Four sloping steel bars under a buoy come together at one eye, from which the mooring hangs. This plate is the heart of that eye. All positions are from the eye's centre.

- Two 38 mm round bars lie in the plate's middle plane. Their axes end 62 mm to either side and 105 mm up, and rise outward at 32.5 degrees from the vertical.
- The other two bars are carried by ribs that stand square on the plate's middle, from 101 to 344 mm up.
- A 25 mm cheek, 120 wide, lies on each face round the eye and reaches 100 mm up. The ribs lap over it from 50 mm up.
- Two insulating bushes, 63.8 mm outside, enter from either side and almost meet in the plate's middle. A steel sleeve in them takes the pin of the mooring's shackle.
- The mooring's link swings past 142 mm from the centre.
- Pull: 20 kN, down or at 45 degrees to any side. One bar may take 17.3 kN.
- Permanently in sea water, with zinc anodes on two of the bars. 12 a year.

Bars, ribs and cheeks are welded to this plate and stay under water with it, so it is stainless 316, cut by laser from 20 mm plate. In narrow crevices sea water eats even this steel, so it relies on the zinc anodes, which must be renewed before they are spent. The plate is ordered in the low-carbon grade, 316L, as welding can leave plain 316 of this thickness open to corrosion beside the seams.

The upper sides slope at 32.5 degrees and follow each bar's inner side, not its axis. That gives 272 mm of straight edge to weld along, where a butt joint on the bar's end would offer only its own 38 mm.

Below, the plate narrows to a round rim of 70 mm radius, which leaves the link 72 mm of clearance. Beside the 64 mm hole the rim keeps 38 mm of steel on each side. The plate alone would carry the full pull at 20,000 / (2 × 38 × 20) = 13 MPa, before the cheeks help.

A sideways pull would bend a bare plate, but the ribs and cheeks stiffen it there. The hole gives the bushes 0.2 mm for their bond. The laser must cut it at 56 mm, not at the model's 64 mm. It is bored to size only after welding, so that it runs true through all three plates.

The model, in FreeCAD:

```python
"""Eye plate, with its hole as finished after welding. The origin is the eye's centre; x points to the side, y up. The legs are the sloping bars."""

import FreeCAD as App
import Part
from FreeCAD import Vector
from math import cos, radians, sin

Z_HULL = 2115  # height of the hull's widest line
HULL_HALF_DEPTH = 465
ROD_R = 785
BOTTOM_PAD_H = 120
Z_BOTTOM_PAD = Z_HULL - HULL_HALF_DEPTH - BOTTOM_PAD_H
BRIDLE_D, BRIDLE_LEAN = 38, 32.5  # a leg's diameter, and its slope from the vertical
BRIDLE_START, BRIDLE_LENGTH = 120, 1225  # along the leg's line, which starts at radius ROD_R and height Z_BOTTOM_PAD
Z_APEX_TOP = 635
EYE_PLATE_T = 20
Z_PIN = 290
EYE_R = 70
EYE_HOLE = 64
EYE_BORE = 33
PIN_D = 31.8
Z_EYE = Z_PIN + (EYE_BORE - PIN_D) / 2  # the pin hangs on the bottom of its sleeve


def bridle_point(along, out=0):
    """Radius and height of a point along a bridle leg, and outward of its axis."""
    s, c = sin(radians(BRIDLE_LEAN)), cos(radians(BRIDLE_LEAN))
    return ROD_R - along * s + out * c, Z_BOTTOM_PAD - along * c - out * s


def apex_edge():
    """Where a leg lies on an apex plate, from the eye: the edge's top, its end at the leg's tip, and the shoulder under that tip."""
    inside, end = -BRIDLE_D / 2, BRIDLE_START + BRIDLE_LENGTH
    top = (Z_BOTTOM_PAD - Z_APEX_TOP - inside * sin(radians(BRIDLE_LEAN))) / cos(radians(BRIDLE_LEAN))
    return [Vector(*bridle_point(*point), 0) - Vector(0, Z_EYE, 0) for point in ((top, inside), (end, inside), (end, 8))]


hole = EYE_HOLE

top, tip, shoulder = apex_edge()

# The side leans slightly inward, so it leaves the eye's circle just above the x axis
start = Vector(EYE_R, 0, 0)
line = shoulder - start
start = start + line * (-2 * start.dot(line) / line.dot(line))

side = [start, shoulder, tip, top]
outline = Part.makePolygon(side + [Vector(-p.x, p.y, 0) for p in side[::-1]])
eye = Part.Arc(Vector(-start.x, start.y, 0), Vector(0, -EYE_R, 0), start).toShape()
profile = Part.Face(Part.Wire([eye] + outline.Edges))

plate = profile.translated(Vector(0, 0, -EYE_PLATE_T / 2)).extrude(Vector(0, 0, EYE_PLATE_T))
result = plate.cut(Part.makeCylinder(hole / 2, EYE_PLATE_T + 2, Vector(0, 0, -EYE_PLATE_T / 2 - 1)))
Part.show(result)
```
